- Driven crank of a robot's two-jaw gripper. It swings one finger by 60 degrees and turns a mating crank the other way.
- Datum: servo axis at the horn's face; heights count outward from it.
- Horn: 18 mm across, 4 thick, four M2 threads on a 13 mm circle, with a centre screw head 4.8 across and 2.8 high.
- Mating gear: same size and tooth form, axis 21.25 mm away, 1:1.
- Finger pivot: 25 mm from the servo axis. A shoulder screw, 3 mm across and 3.5 long, seats on the finger 0.5 below the horn's face; its head is 5 across and 1.3 high.
- With the jaws shut, the crank stands 4 degrees outward from square to the line between the two gears.
- Servo torque 0.17 N m lasting, 0.5 at stall; half of it goes to the mating gear when both jaws grip, and all of it when only the other finger meets resistance.
- 40 a year.

The 21.25 mm between the axes fits two gears of 17 teeth at module 1.25. A swing of 60 degrees uses fewer than three pitches, so I keep only six teeth and let the rest of the hub run into the arm.

At stall, up to 0.5 N m passes the mesh, if only the other finger meets resistance and the second pair of gears behind takes no share: 0.5 / 0.0106 = 47 N on a tooth. Over a 4 mm face that bends its root with about 47 / (4 x 1.25 x 0.3) = 31 MPa, which PETG of some 45 MPa bears for a short stall when it is printed flat with the tooth outline in the layers. The lasting 0.17 N m gives 11 MPa. I allow 0.2 mm of backlash for the printer.

Four countersunk M2 screws carry the torque to the horn, and a 5.1 mm hole clears the centre screw. The arm tapers to a round end of 5 mm radius. Its pivot bore is reamed, as printed holes are never round enough. The well for the screw's head is cut so that 0.3 mm of end play is left and the tightened screw doesn't clamp the crank.

The part in build123d (millimetres):

```python
"""Drive gear crank, about the servo's axis, with its arm toward -z. Both pairs of gears mesh and share the torque.

y = 0 lies in the middle of the servo, 17.5 mm inside the horn's face, and outward is toward -y.
hand is 1 for the crank on the horn and -1 for its mate; side is -1 for the pair in front and 1 for the pair behind.
"""

import math
from build123d import *

ADD = Mode.ADD
CUT = Mode.SUBTRACT
SIDES = (1, -1)
Y = Vector(0, 1, 0)
Z = Vector(0, 0, 1)
MINI_HEIGHT = 26
MINI_FACE = MINI_HEIGHT / 2
MINI_HORN_T = 4
MINI_CIRCLE = 13
MINI_PILOT = 4.8
MINI_HORN_FACE = MINI_FACE + 0.5 + MINI_HORN_T
CLEAR = {2: 2.4, 2.2: 2.6, 2.5: 2.9, 2.9: 3.4, 3: 3.4, 4: 4.5}
SUNK_HEAD_D, SUNK_HEAD_H = 4.5, 1.25  # ISO 10642 M2
FORK_OUT = 26
HAND_T = 4  # palm plates and cranks
PALM_FACE = MINI_FACE + HAND_T
GEAR_MODULE, GEAR_TEETH, GEAR_BACKLASH, PRESSURE_ANGLE = 1.25, 17, 0.2, 20
GEAR_X = GEAR_MODULE * GEAR_TEETH / 2
CRANK, CRANK_SPLAY, CRANK_END_R, CRANK_HUB_R = 25, 4, 5, 11.3
PIVOT, GEAR_PIVOT = (3, 3.5, 5, 1.3, 2, 3.5), (4, 3, 7, 2.5, 3, 3.5)  # shoulder screws, each seated on a brass insert: shoulder, head and thread, across and long
PIVOT_PLAY = 0.3


def site(at, axis, across=None):
    """A place whose z points along the axis."""
    return Plane(at, x_dir=across, z_dir=axis).location


def within(place, sites):
    return [place * s for s in sites]


def horn_sites(circle, z):
    return [Rot(0, 0, 90 * k) * Pos(circle / 2, 0, z) for k in range(4)]


def rod(sites, d, start, end, mode=ADD):
    """A cylinder along each site's axis."""
    with Locations(*[s * Pos(0, 0, (start + end) / 2) for s in sites]):
        Cylinder(d / 2, abs(end - start), mode=mode)


def cone(sites, d_low, d_high, low, high, mode=CUT):
    with Locations(*[s * Pos(0, 0, (low + high) / 2) for s in sites]):
        Cone(d_low / 2, d_high / 2, high - low, mode=mode)


def sunk_holes(sites, grip, out=0):
    """Holes for M2 countersunk screws whose tops lie at the sites."""
    rod(sites, CLEAR[2], -grip, 0, CUT)
    cone(sites, 2, SUNK_HEAD_D, -SUNK_HEAD_H, 0)
    if out:
        rod(sites, SUNK_HEAD_D, 0, out, CUT)


def at_y(y):
    """The plane of x and z at that depth; an extrusion from it runs toward -y."""
    return Plane.XZ.offset(-y)


MINI_HORN_SCREWS = horn_sites(MINI_CIRCLE, MINI_HORN_FACE + HAND_T)
CRANK_PIVOTS = {side: [site((0, side * PALM_FACE, z), Y * side) for z in (0, -CRANK)] for side in SIDES}  # at the gear and at the knuckle


def pivot_holes(seats, screw):
    """Cuts the reamed bore that turns on a shoulder screw, and the well for its head."""
    shoulder_d, shoulder_l, head_d = screw[:3]
    rod(seats, shoulder_d, 0, shoulder_l, CUT)
    rod(seats, head_d + 0.5, shoulder_l - PIVOT_PLAY, 10, CUT)


def gear_tooth():
    """An involute tooth that points along x."""
    pressure = math.radians(PRESSURE_ANGLE)
    base, root, tip = GEAR_X * math.cos(pressure), GEAR_X - 1.25 * GEAR_MODULE, GEAR_X + GEAR_MODULE
    involute = lambda angle: math.tan(angle) - angle
    half = lambda r: (math.pi * GEAR_MODULE - GEAR_BACKLASH) / (4 * GEAR_X) + involute(pressure) - involute(math.acos(min(base / r, 1)))
    flank = [(r * math.cos(half(r)), r * math.sin(half(r))) for r in (base + (tip - base) * k / 4 for k in range(5))]
    with BuildSketch() as tooth:
        with BuildLine():
            for hand in SIDES:
                Spline(*[(x, hand * y) for x, y in flank])
            Line(flank[-1], (flank[-1][0], -flank[-1][1]))
            Polyline(flank[0], (root - 0.5, flank[0][1]), (root - 0.5, -flank[0][1]), (flank[0][0], -flank[0][1]))
        make_face()
    return tooth.sketch


hand = 1
side = -1

pitch, root = 360 / GEAR_TEETH, GEAR_X - 1.25 * GEAR_MODULE
lean = math.asin((CRANK_HUB_R - CRANK_END_R) / CRANK)
with BuildPart() as crank:
    with BuildSketch(at_y(side * MINI_HORN_FACE + HAND_T * (side > 0))):
        Circle(root)
        with Locations((0, -CRANK)):
            Circle(CRANK_END_R)
        with BuildLine():
            flank = Vector(math.cos(lean), -math.sin(lean))
            crown, heel = Vector(CRANK_HUB_R, 0).rotate(Axis.Z, 65), Vector(root, 0).rotate(Axis.Z, 228)
            Polyline(heel, (0, root - 1), crown)
            RadiusArc(crown, flank * CRANK_HUB_R, CRANK_HUB_R)
            Polyline(flank * CRANK_HUB_R, flank * CRANK_END_R + (0, -CRANK), (-CRANK_END_R, -CRANK))
            ThreePointArc((-CRANK_END_R, -CRANK), (-3.6, -14), heel)
        make_face()
        with PolarLocations(0, 6, 180 - CRANK_SPLAY + pitch * (1 if hand > 0 else 1.5), -6 * pitch):
            add(gear_tooth())
        if hand < 0:
            mirror(about=Plane.YZ, mode=Mode.REPLACE)
    extrude(amount=HAND_T)
    face = site((0, 0, 0), Y * side, Z)
    if hand > 0:
        rod([face], MINI_PILOT + 0.3, 0, FORK_OUT, CUT)
        sunk_holes(within(face, MINI_HORN_SCREWS), HAND_T)
    else:
        pivot_holes(CRANK_PIVOTS[side][:1], GEAR_PIVOT)
    pivot_holes(CRANK_PIVOTS[side][1:], PIVOT)

result = crank.part
```
